Two slim fingers swing into an open wafer pod and send light beams across to each other while they move down past the wafers. Design one finger; both are alike.

Positions are from the axis of its upright shaft, with the finger swung in.

- Shaft: its upper end is 7.98 mm across and 6 long, above a shoulder 10.5 across. It has no flat or key.
- Wafers: 300 mm across, centred 243 ahead and 112 to the side. Their front edge is thus 93 ahead on the pod's centre line.
- Two beams: one 5 to 7 mm before that edge, one 5 to 10 behind it.
- Each beam needs an optical head, 1.5 wide, 2 high and 20 long. Light leaves sideways, 1 mm from the tip. A 1 mm fibre leaves the heel.
- The beams are aimed at assembly by turning the finger.
- Swing: 90° in 0.5 s. Swung out, the two fingers point at each other, with their shafts 224 apart.
- Nothing may flake over the wafers.
- 800 a year.

The wafers' edge at 93 puts the beams at 87, which is 6 before it, and at 101, which is 8 behind it. A finger 106 long carries both, and swung out its tip stays 12 from the other finger's. At 8 wide, its inner tip corner passes about 25 mm from the nearest wafer on the way down, and the tip about 11.5 mm from it during the swing.

It has to be light and stiff, so it is milled from 6061 plate, 6 thick, and anodised. It weighs about 13 g and sags less than 0.01 mm.

One groove in the top, 3.1 wide and 2 deep, holds both heads side by side, flush with the surface, and leads their fibres back toward the hub. Gaps 3 long are cut right across the finger at 87 and 101, so each beam leaves sideways without touching metal.

The hub is 16 across, with an 8 mm bore as long as the shaft's end. An M3 set screw enters opposite the arm. It grips the round shaft at any angle, which is how the beams are aimed. Fillets of 4.5 join arm and hub.

CAD program (OpenSCAD, mm):

```openscad
// Mapper finger.

$fn = 96;

JOURNAL = 8;
LEVER_T = 6;
LEVER_HUB = 16;
FINGER_L = 106;
BEAMS = [87, 101];
FIBRE_HEAD = [20, 1.5, 2];  // side-view heads, which lie side by side along a finger
FIBRE_TIP = 1;
FIBRE_PITCH = 1.6;
FINGER_W = 8;
eps = 0.01;

module outline() {
    // fillets where the finger meets the hub
    offset(r = -4.5) offset(delta = 4.5) {
        circle(d = LEVER_HUB);
        translate([0, -FINGER_W / 2])
            offset(r = 2) offset(delta = -2)
                square([FINGER_L, FINGER_W]);
    }
}

module slot(a, b, width, depth) {
    linear_extrude(depth)
        hull()
            for (x = [a, b])
                translate([x, 0]) circle(d = width);
}

difference() {
    linear_extrude(LEVER_T) outline();

    translate([0, 0, -eps])
        cylinder(d = JOURNAL, h = LEVER_T + 2 * eps);

    // M3 set screw: the beam is aimed here
    translate([0, 0, LEVER_T / 2])
        rotate([0, -90, 0])
            cylinder(d = 3, h = LEVER_HUB);

    // a beam leaves here
    for (x = BEAMS)
        translate([x - 1.5, -FINGER_W / 2 - eps, LEVER_T - FIBRE_HEAD[2]])
            cube([3, FINGER_W + 2 * eps, FIBRE_HEAD[2] + eps]);

    // heads and fibres lie here
    translate([0, 0, LEVER_T - FIBRE_HEAD[2]])
        slot(11, BEAMS[1] + FIBRE_TIP, FIBRE_PITCH + FIBRE_HEAD[1], FIBRE_HEAD[2] + eps);
}
```
